- Keeps one propeller of an 80 g toy drone off walls and furniture. A child takes it off and puts it back without tools.
- Datum: the motor axis, heights from the floor; +X and +Y both point away from the drone.
- Propeller: 68 mm across, blades about 37 to 40 mm high.
- Motor socket: 11.4 mm across, with a square prow toward +X and +Y from height 15 to 18.2, whose two flats lie 6.45 mm from the axis. They spread the guard as it goes on, and then seat it. Two pegs of 3.2 mm stand at height 15.1, one along +X at y = 1.2 and one along +Y at x = 1.2; both end 8.1 mm from the axis.
- A pointed upright fin, 1.9 mm wide narrowing to 1.4, runs out along the diagonal to 15.3 mm.
- Two arm trusses have windows that open inward from edges at about (-8.7, -2.8) and (-2.8, -8.7), from height 16.55 to 20.95.
- Stay within 56 mm of the axis in X and Y, and under 50 mm high.
- Load: bumps in flight; a 2 m fall, 1.6 J, may land on it.
- 1,200,000 a year.

A snap fit that is used again and again needs a plastic that bends and recovers, so this is injection moulded PA6.

The rail covers the outward 90 degrees, where a flat wall would meet the blades. Its outer radius is 44.1 mm and it is 1.6 mm thick, which leaves 8.5 mm to the blade tips. It is centred at height 39, level with the blades. Two curved struts, 2.5 x 1.8 mm, run out low under the disc and climb to it outside the blades. They pass the blade tips at only about 5 mm, so that, not 8.5 mm, is how far the guard can lean in before a blade strikes it.

The root is a fork. Its cheeks are 1.8 mm thick and spring 1.6 mm outward over the pegs, which then sit in 3.3 mm holes. Two bands run on round the socket and end in hooks that catch the window edges with 0.1 mm of play. The hooks fill the window's height to 0.05 mm above and below, so the guard can't tip. A slot takes the fin and stops twisting.

The mould's parting climbs with the struts, and two pins form the holes.

The model, in FreeCAD:

```python
"""Guard."""

import math
import FreeCAD as App
import Part
from FreeCAD import Vector

DRAFT = 0.7
SOCKET_R, SOCKET_WAIST = 5.7, 15.1  # widest at the waist, where the guard's pegs stand
PEG_ASIDE = 1.2
KEY_TIP = 15.3  # pointed, as a lead-in
RAIL_R, RAIL_T, RAIL_H, RAIL_Z, RAIL_SPAN = 44.1, 1.6, 2.7, 39, 90
FORK, STRUT_HEADING, STRUT_W, STRUT_DEPTH = 16.3, 10.4, 1.8, 2.5
STRUT = [(-0.8, 15.2), (2.5, 16.6), (6.5, 19), (12.5, 24.2), (16.9, 31), (19.9, 41)]  # along it from the fork, height
STRUT_HEAD = [(19.3, 37.9), (19.8, 40.2), (22.7, 40.1), (22.7, 38)]
CHEEK_IN, CHEEK_OUT, CHEEK_HOLE = 6.5, 8.3, 3.3
HOOK_IN, HOOK_OUT, HOOK_TIP, HOOK_Z = 8.8, 10.3, 6.8, (16.6, 20.9)
FORK_HALF = (2.5, 1.45)  # outer half width at the cheeks and at the struts
FORK_SLOT = [(7.9, 0.95), (KEY_TIP + 0.2, 0.7), (16.6, 0.67), (20, 0.55)]  # along the diagonal, half width; a web lies between the middle two
CLIP_TOP = [(-13, HOOK_Z[1] - 1.2), (-10.9, HOOK_Z[1]), (-7, HOOK_Z[1]), (-5.6, 19), (-3, 17.9), (2.6, 17.2), (4.4, 18.6), (9.3, 18.6)]  # along the diagonal, height
CLIP_BOTTOM = [(9.3, 10.6), (3, 11.2), (-5.6, 14.4), (-6.6, HOOK_Z[0]), (-11.2, HOOK_Z[0]), (-13, HOOK_Z[0] + 0.8)]
CLIP_WAIST = 16.7  # its walls have draft up and down from here
NECK_TOP, NECK_BOTTOM = [(17, 15.5), (25, 17.6)], [(25, 14.9), (17, 11.8)]


def flat(points):
    return [Vector(p[0], p[1], 0) for p in points]


def figure(points):
    """A polygon on XY; a third number rounds that corner."""
    corners = flat(points)
    stops = []
    for i, (x, y, *radius) in enumerate(points):
        corner = corners[i]
        if radius:
            r = radius[0]
            before = (corners[i - 1] - corner).normalize()
            after = (corners[(i + 1) % len(corners)] - corner).normalize()
            half = before.getAngle(after) / 2
            reach = r / math.tan(half)
            middle = corner + (before + after).normalize() * (r / math.sin(half) - r)
            stops.append([corner + before * reach, middle, corner + after * reach])
        else:
            stops.append([corner])
    edges = []
    for previous, stop in zip([stops[-1]] + stops[:-1], stops):
        edges.append(Part.LineSegment(previous[-1], stop[0]).toShape())
        if len(stop) == 3:
            edges.append(Part.Arc(*stop).toShape())
    return Part.Face(Part.Wire(edges))


def slab(points, plane, amount, both=False):
    face = figure(points)
    if both:
        face.translate(Vector(0, 0, -amount))
        amount *= 2
    return face.extrude(Vector(0, 0, amount)).transformed(plane.toMatrix())


def level(z):
    return App.Placement(Vector(0, 0, z), App.Rotation())


def upright(heading, base=Vector(0, 0, 0)):
    """A vertical plane: its x runs along the heading, its y is up."""
    return App.Placement(base, App.Rotation(Vector(0, 0, 1), heading) * App.Rotation(Vector(1, 0, 0), 90))


DIAGONAL = upright(45)


def on_diagonal(along, aside):
    return ((along - aside) / math.sqrt(2), (along + aside) / math.sqrt(2))


def clip_body():
    """The forked root: two blades, the cheeks that snap on the socket's pegs, and the bands that end in hooks."""
    neck, hug = NECK_TOP[-1][0] + 1, (SOCKET_R + 0.03) / math.sqrt(2)
    half = [on_diagonal(neck, FORK_HALF[1]), (CHEEK_OUT - FORK_HALF[0] * math.sqrt(2), CHEEK_OUT), (-2.2, CHEEK_OUT, 4), (-6, 5.2, 6), (-HOOK_OUT, 0.6, 1.5), (-HOOK_OUT, -HOOK_TIP), (-HOOK_IN, -HOOK_TIP),
            (-HOOK_IN, 0.1), (-hug - 1.5, hug - 1.5), (-1.6, CHEEK_IN), on_diagonal(CHEEK_IN * math.sqrt(2) - FORK_SLOT[0][1], FORK_SLOT[0][1]), on_diagonal(*FORK_SLOT[1])]
    plan = figure([*half, *[(p[1], p[0], *p[2:]) for p in reversed(half)]])
    slot = [on_diagonal(*p) for p in FORK_SLOT[2:]]

    depth = 7
    waist = plan.OuterWire.translated(Vector(0, 0, CLIP_WAIST))
    end = plan.makeOffset2D(-depth * math.tan(math.radians(DRAFT)), join=2).Wires[0].translated(Vector(0, 0, CLIP_WAIST - depth))
    lower = Part.makeLoft([waist, end], True, True)
    upper = lower.mirror(Vector(0, 0, CLIP_WAIST), Vector(0, 0, 1))
    clip = lower.fuse(upper).removeSplitter()

    outline = Part.makePolygon(flat(CLIP_BOTTOM + CLIP_TOP)).Edges
    outline.append(Part.Arc(*flat([CLIP_TOP[-1], *NECK_TOP])).toShape())
    outline.append(Part.LineSegment(*flat([NECK_TOP[-1], NECK_BOTTOM[0]])).toShape())
    outline.append(Part.Arc(*flat([*NECK_BOTTOM, CLIP_BOTTOM[0]])).toShape())
    side = Part.Face(Part.Wire(outline))
    side.translate(Vector(0, 0, -12))
    clip = clip.common(side.extrude(Vector(0, 0, 24)).transformed(DIAGONAL.toMatrix()))
    return clip.cut(slab([*slot, *[p[::-1] for p in reversed(slot)]], level(5), 20))


def cheek_hole(centre, out):
    """With its countersink, on a point of the cheek's face and the direction out of it."""
    hole = Part.makeCylinder(CHEEK_HOLE / 2, 4, centre - out * 2.2, out)
    return hole.fuse(Part.makeCone(CHEEK_HOLE / 2, CHEEK_HOLE / 2 + 1.2, 0.8, centre - out * 0.4, out))


CHEEK_FACES = [(Vector(CHEEK_OUT, PEG_ASIDE, SOCKET_WAIST), Vector(1, 0, 0)), (Vector(PEG_ASIDE, CHEEK_OUT, SOCKET_WAIST), Vector(0, 1, 0))]


def strut_body():
    plane = upright(STRUT_HEADING, Vector(FORK, FORK, 0))
    curve = Part.BSplineCurve()
    curve.interpolate(flat(STRUT))
    path = curve.toShape()
    start = path.valueAt(path.FirstParameter)
    deep = path.tangentAt(path.FirstParameter).cross(Vector(0, 0, 1))
    ellipse = Part.Ellipse(start + deep * (STRUT_DEPTH / 2), start + Vector(0, 0, -STRUT_W / 2), start)
    strut = Part.Wire([path]).makePipeShell([Part.Wire([ellipse.toShape()])], True, False)
    strut = strut.transformed(plane.toMatrix())
    strut = strut.fuse(slab(STRUT_HEAD, plane, STRUT_W / 2 - 0.1, both=True))
    # up to the rail's top, and on one side of the diagonal
    room = Part.makeBox(60, RAIL_Z + RAIL_H / 2, 60, Vector(0, 0, 0.1))
    return strut.common(room.transformed(DIAGONAL.toMatrix())).removeSplitter()


def make_guard():
    inner, low, high = RAIL_R - RAIL_T, RAIL_Z - RAIL_H / 2, RAIL_Z + RAIL_H / 2
    section = [(inner + 0.1, low, 0.3), (RAIL_R - 0.2, low, 0.7), (RAIL_R, RAIL_Z), (RAIL_R - 0.2, high, 0.7), (inner + 0.1, high, 0.3), (inner, RAIL_Z)]
    strut = strut_body()
    profile = figure(section).transformed(upright(0).toMatrix())
    guard = profile.revolve(Vector(0, 0, 0), Vector(0, 0, 1), RAIL_SPAN)
    bevel = [(-1, low - 0.1), (2.2, low - 0.1), (0.3, RAIL_Z + 0.3), (1.2, high + 0.1), (-1, high + 0.1)]
    guard = guard.cut(slab(bevel, upright(90), RAIL_R + 1))
    guard = guard.cut(slab(bevel, upright(0), -RAIL_R - 1))
    guard = guard.fuse([clip_body(), strut, strut.mirror(Vector(0, 0, 0), Vector(1, -1, 0))]).removeSplitter()
    for centre, out in CHEEK_FACES:
        guard = guard.cut(cheek_hole(centre, out))
    return guard


result = make_guard()
Part.show(result)
```
